A live camera looks ahead from an underwater vehicle at 20 m depth and needs a dry housing, five a year. It mounts on the front face of a 10 mm plate with a 20.6 mm hole; four M3 screws on a 34 mm square run past the housing into that plate and clamp a flat window, 40 mm across, on its front with 1.3 kN in all. The window seals on a 32 × 2 mm O-ring. Inside goes a 19 × 19 × 1.6 mm camera board with a lens 21 mm high, held from the front by a sleeve of 27.8 mm outside diameter. The cable enters from behind through a potted M10 fitting with a 14 mm thread, and some of its lead must lie coiled behind the board.

The screws pass 24 mm from the axis, so a round body of 40 mm clears them by 2.5 mm and matches the window. The window is then squeezed on the rim only. After the O-ring groove and the chamfers, 290 mm² of rim carries 1.3 kN at about 4.5 MPa.

The 28 mm bore takes the square board, 26.9 mm over its corners, which rest on a step down to 22 mm. The step lies 24 mm deep, leaving 1.4 mm between lens and window. Behind it are 7 mm for the coiled lead.

A 20 mm boss fills the plate's hole, and with the 4 mm floor it gives the M10 fitting its full 14 mm of thread. The lips beside the groove are only 1.65 mm wide, so I choose aluminium, turned from bar and anodised. The groove is milled, 1.5 mm deep.

The model, in CadQuery:

```python
"""Camera cup."""

import cadquery as cq

EDGE = 0.3
PLATE = 10  # thickness of the plate that the cup mounts on, and length of the boss
M10 = (10, 1.5, 8.5)
CUP_D, CUP_BOSS, CUP_BORE, CUP_ROOM, CUP_FLOOR = 40, 20, 28, 22, 4
CAMERA_CUP = (35, 24)
CUP_SEAL, CUP_CORD, CUP_GROOVE = 32, 2, (2.7, 1.5)
CUP_THREAD = 17.5  # runs out into the room, through the floor
CUP_SEAL_MID = CUP_SEAL + CUP_CORD


def optics_cup(length, step):
    boss = cq.Workplane("XY").circle(CUP_BOSS / 2).extrude(-PLATE)
    groove = (
        cq.Workplane("XY", origin=(0, 0, length))
        .circle((CUP_SEAL_MID + CUP_GROOVE[0]) / 2)
        .circle((CUP_SEAL_MID - CUP_GROOVE[0]) / 2)
        .extrude(-CUP_GROOVE[1])
    )
    cup = (
        cq.Workplane("XY")
        .circle(CUP_D / 2)
        .extrude(length)
        .faces("<Z").edges().chamfer(EDGE)
        .union(boss)
    )

    # stepped bore, open at the top
    cup = cup.cut(cq.Workplane("XY", origin=(0, 0, length)).circle(CUP_BORE / 2).extrude(-step))
    cup = cup.cut(cq.Workplane("XY", origin=(0, 0, CUP_FLOOR)).circle(CUP_ROOM / 2).extrude(length - step - CUP_FLOOR))
    cup = cup.faces("<Z or >Z").edges().chamfer(EDGE)
    cup = (
        cup.edges("%CIRCLE")
        .filter(lambda e: abs(e.radius() - CUP_ROOM / 2) < 1e-4 and abs(e.Center().z - (length - step)) < 1e-4)
        .chamfer(EDGE)
    )

    # seal groove and tapped hole
    thread = cq.Workplane("XY", origin=(0, 0, -PLATE)).circle(M10[0] / 2).extrude(CUP_THREAD)
    return cup.cut(groove).cut(thread)


result = optics_cup(*CAMERA_CUP)
```
